Each shoulder of a gesturing robot needs a link from its servo to its arm; two per robot make 1,200 a year. Distances run along the axis from the servo's face.
- The servo's output is 8 mm in diameter with a flat, 22 mm long. It yields above 3 Nm and must bear no bending.
- Two 6002 bearings (15 x 32 x 9) sit at 2 to 11 mm and 25.5 to 34.5 mm, in a housing with a 32 mm bore.
- The arm's hub has an 11 mm square hole from 91 to 102 mm, and an M6 screw with a washer draws it on.
- An 8 x 14 mm pin at 18.25 mm must stand out to a radius of 21.5 mm. It ends the swing in a slot of the housing; a like slot opposite lets tools reach the shaft.
- Someone pulling the hand sideways puts 33 Nm of bending on the hub end.
- The pin and the servo must be removable.

Bending rules here, so I choose C45 steel, turned from bar with the square milled and the cross holes drilled.

The seats are 15.01 mm for a light press. A 30 mm collar between them locates both inner rings through 20 mm steps, clears the bore by 1 mm and holds the pin 7.5 mm deep. Past the outer seat the shaft is 14.94 mm, so that bearing slides on easily.

The outer seat sees 33,000 / 331 = 100 MPa. The root of the square, weakened by its M6 thread and at worst bent across its corners, sees about 220 MPa, almost three quarters of C45's yield in bar this thick. The square leaves 0.05 mm of play in the hub and ends 0.5 mm short of its face, so the washer pulls on the hub.

An 8.05 mm bore takes the servo's output, and an M5 set screw through the collar bears on its flat. The set screw's core hole runs on into the pin's seat, so a punch can drive the pin out once the servo is off.

The model, in build123d:

```python
"""Joint shaft."""

from build123d import *

X, Y, Z = Vector(1, 0, 0), Vector(0, 1, 0), Vector(0, 0, 1)
ARM_X = 217
ARM_SEAT = 14
ARM_PLATE_T = 4
FRAME_T = 2
CHEST_X = 111
MOTOR_SHAFT = 22
JOINT_SEAT = 32.6
SHAFT_D, SHAFT_STEP, SHAFT_COLLAR, SHAFT_SQUARE, SHAFT_SCREW = 15, 20, 30, 11, 5
SHOULDER_REACH = ARM_X - ARM_SEAT - CHEST_X
JOINT_PIN = 8
JOINT_PIN_SEAT = 7.5
HUB_FLANGE_T = 6
HUB_LOW, HUB_TOP = -1, ARM_PLATE_T + HUB_FLANGE_T  # the hub's ends, from the inner face of the arm's plate at SHOULDER_REACH
SHAFT_END = HUB_TOP - 0.5
BASE = (Align.CENTER, Align.CENTER, Align.MIN)


def facing(point, way, across=None):
    """A place at point whose z runs along way."""
    way = Vector(way)
    return Plane(point, across or (Y if abs(way.X) > 0.9 else X - way * way.X), way).location


def drill(points, way, d, depth):
    """Holes in the piece being built, from each point along way."""
    add([Solid.make_cylinder(d / 2, depth, Plane(p, z_dir=way)) for p in points], mode=Mode.SUBTRACT)


def blind(at, way, d, depth, core=None, deeper=0.0, point=0.18):
    """A blind hole that ends in a drill's point; a tapped one runs on at its core size."""
    core = core or d
    rim = [(0, 0), (d / 2, 0), (d / 2, depth), *([(core / 2, depth), (core / 2, depth + deeper)] if deeper else []), (0, depth + deeper + point * core)]
    add(facing(at, way) * turned(rim), mode=Mode.SUBTRACT)


def turned(outline):
    """A solid of revolution about z, from (radius, z) corners."""
    return Solid.revolve(Face(Wire.make_polygon([(r, 0, z) for r, z in outline])), 360, Axis.Z)


BEARING_6002 = (15, 32, 9, 20.4)
GRIP, PIN_GRIP = 0.01, 0.02  # interference of the bearings' rings, which shoulders locate as well, and of the stop pin
JOINT_BEARINGS = (FRAME_T, FRAME_T + JOINT_SEAT - BEARING_6002[2] - 0.1)  # 80 N sideways on a fist loads each with 1.4 kN, half its static rating
COLLAR_Z = (sum(JOINT_BEARINGS) + BEARING_6002[2]) / 2


def shaft_outline(reach):
    """(radius, z) of the outside, from the motor's end; beyond the second seat it is relieved, so that the bearing slides on."""
    seat, free, step, collar, width = (SHAFT_D + GRIP) / 2, SHAFT_D / 2 - 0.03, SHAFT_STEP / 2, SHAFT_COLLAR / 2, BEARING_6002[2]
    low, high = JOINT_BEARINGS[0] + width, JOINT_BEARINGS[1]
    return [(seat - 0.4, FRAME_T), (seat, FRAME_T + 0.4), (seat, low), (step, low), (step, low + 1), (collar, low + 1), (collar, high - 1), (step, high - 1), (step, high), (seat, high),
            (seat, high + width), (free, high + width + 1), (free, reach + SHAFT_END - 1), (free - 1, reach + SHAFT_END)]


SHAFT_THREAD, SHAFT_BORE, SQUARE_PLAY = 16, MOTOR_SHAFT + 1 - FRAME_T, 0.05
reach = SHOULDER_REACH

flat, end = (SHAFT_SQUARE - SQUARE_PLAY) / 2, reach + SHAFT_END
with BuildPart() as shaft:
    add(turned([(0, FRAME_T), *shaft_outline(reach), (0, end)]))
    with Locations((0, 0, reach + HUB_LOW)):
        with PolarLocations(flat + 2, 4):
            Box(4, SHAFT_D, SHAFT_END - HUB_LOW, align=BASE, mode=Mode.SUBTRACT)
    blind((0, 0, FRAME_T), Z, 8.05, SHAFT_BORE, 7.8, 1)  # for the gearbox's 8 mm shaft
    blind((0, 0, end), -Z, 6, SHAFT_THREAD, 5, 3)
    blind((SHAFT_COLLAR / 2, 0, COLLAR_Z), -X, JOINT_PIN - PIN_GRIP, JOINT_PIN_SEAT, JOINT_PIN - 0.2, 0.5, 0.3)
    drill([(0, 0, COLLAR_Z)], -X, SHAFT_SCREW, SHAFT_COLLAR)
    drill([(0, 0, COLLAR_Z)], X, 4.2, SHAFT_COLLAR)

result = shaft.part
```
